The forks of a small lifting robot hang on a carriage, and two of these beams form its back.

Positions from the heel axle, with the carriage upright:
- Heel: a cross axle, 4.7 across, ribs 1.84, shared by both beams. It also runs through the tines.
- Fork stack: snap pins for 4.9 holes, 16 and 32 mm above the heel.
- Hinge: 57.6 mm above and 12.8 mm ahead of the heel. The cross end of a hinge pin is held here; the pin turns in the next part.
- A stop pin with a collar 5.5 across, 8 mm from the hinge, catches the beam's edge as the carriage swings.

Load: 4.9 N on the tines, 24 mm ahead of the heel, at worst all on one beam. Layer: 8 mm thick. Needed: 2 a year.

The hinge lies ahead of the heel, so the beam needs a bend. A straight leg of 48 mm followed by 16 mm at 53.1° lands exactly on it: 48 + 9.6 = 57.6 up and 12.8 forward. This is the 3-4-5 triangle, so the end hole falls in place without an odd length.

Both end holes are cross holes. At the heel, one keyed axle keeps the two beams parallel. At the top, the hinge pin is held here and turns in its neighbour. The holes between are round, and two of them take the fork stack's pins.

I print the beam flat in tough resin, so the holes come out round. It is 7.4 wide and 7.8 thick, with plain edges for the stop pin to meet. The load bends it by 4.9 x 24 = 118 N mm, and by somewhat more as the carriage tilts; on about 46 mm³ at a hole that is 3 to 4 MPa.

The part in build123d (millimetres):

```python
"""Carriage beam, lying flat: the origin is on the heel axle at mid-thickness; x is up and y is ahead when the carriage is upright."""

from functools import cache
from math import atan2, cos, degrees, radians, sin, tan
from build123d import *

PITCH = 8.0
PLAY = 0.1  # off every outer face
HOLE_D = 4.9
CBORE_D, CBORE_H, LEAD_IN = 6.1, 0.9, 0.2  # for the collar and the barbs of a stock pin
WIDE = PITCH - 2 * PLAY  # one module
ARM_W = 7.4
BEND = degrees(atan2(4, 3))  # bent beams follow the 3-4-5 triangle
AXLE_D, AXLE_RIB = 4.7, 1.84
CROSS_GRIP, CROSS_TAPER = 0.08, 0.5  # a cross hole is this much under its axle at its waist, and opens toward both mouths by so many degrees


def polar(length, angle):
    return Vector(length * cos(radians(angle)), length * sin(radians(angle)))


def prism(outline, low, high):
    """An outline swept along z from low to high."""
    with BuildPart() as solid:
        extrude(Pos(0, 0, low) * outline, amount=high - low, dir=(0, 0, 1))
    return solid.part


def turned(points, axis=Axis.Z):
    """A solid of revolution from (radius, height) points, about z or about x."""
    with BuildPart() as solid:
        with BuildSketch(Plane.XZ):
            Polygon(*(points if axis == Axis.Z else [(h, r) for r, h in points]), align=None)
        revolve(axis=axis)
    return solid.part


def cross(span, rib):
    with BuildSketch() as section:
        Rectangle(span, rib)
        Rectangle(rib, span)
        Circle(span / 2, mode=Mode.INTERSECT)
    return section.sketch


@cache
def cross_socket(depth):
    """One end of a cross hole: tight at z = 0, opening to its mouth at z = depth."""
    ease = 2 * depth * tan(radians(CROSS_TAPER)) - CROSS_GRIP
    with BuildPart() as socket:
        extrude(Pos(0, 0, depth) * cross(AXLE_D + ease, AXLE_RIB + ease), amount=depth, dir=(0, 0, -1), taper=CROSS_TAPER)
    return socket.part


@cache
def cross_hole(low=PITCH / 2, high=PITCH / 2):
    return cross_socket(high) + Rot(180, 0, 0) * cross_socket(low)


def hole_mouth():
    """(radius, depth) from a face into a pin hole: a counterbore and a lead-in."""
    return [(0, -PLAY), (CBORE_D / 2, -PLAY), (CBORE_D / 2, CBORE_H), (HOLE_D / 2 + LEAD_IN / 2, CBORE_H), (HOLE_D / 2, CBORE_H + LEAD_IN)]


@cache
def pin_hole(length=WIDE):
    """A pin hole along z, with a counterbore at each end."""
    half = [(r, length / 2 - depth) for r, depth in hole_mouth()]
    return turned([(r, -z) for r, z in half] + half[::-1])


legs = [(6, 0), (2, BEND)]
crosses = [0, -1]
thick = WIDE
slotted = None

holes, gaps, slots, bars = [Pos(0, 0)], [], [], []
for k, (count, angle) in enumerate(legs):
    start, turn = holes[-1].position, Rot(0, 0, angle)
    middle = Pos(start + polar(count * PITCH / 2, angle)) * turn
    bars.append((middle, count * PITCH))
    if k == slotted:
        slots.append((middle, (count - 2) * PITCH))
        holes.append(Pos(start + polar(count * PITCH, angle)) * turn)
    else:
        gaps += [Pos(start + polar((i + 0.5) * PITCH, angle)) * turn for i in range(count)]
        holes += [Pos(start + polar((i + 1) * PITCH, angle)) * turn for i in range(count)]
keyed = [holes[i] for i in crosses]
with BuildSketch() as outline:
    for middle, length in bars:
        with Locations(middle):
            SlotCenterToCenter(length, ARM_W)
with BuildSketch() as dimple:
    Rectangle(3.0, 5.0)
    with GridLocations(PITCH, 0, 2, 1):
        Circle(ARM_W / 2, mode=Mode.SUBTRACT)
with BuildPart() as piece:
    add(prism(outline.sketch, -thick / 2, thick / 2))
    with Locations(*[h for h in holes if h not in keyed]):
        add(pin_hole(thick), mode=Mode.SUBTRACT)
    for hole in keyed:
        add(hole * cross_hole(), mode=Mode.SUBTRACT)
    for middle, length in slots:
        with BuildSketch(mode=Mode.PRIVATE) as slot:
            SlotCenterToCenter(length, HOLE_D)
        add(middle * prism(slot.sketch, -thick / 2, thick / 2), mode=Mode.SUBTRACT)
    if thick == WIDE:
        with Locations(*[gap * Rot(over, 0, 0) * Pos(0, 0, -thick / 2) for gap in gaps for over in (0, 180)]):
            add(prism(dimple.sketch, 0, CBORE_H), mode=Mode.SUBTRACT)

result = piece.part
```
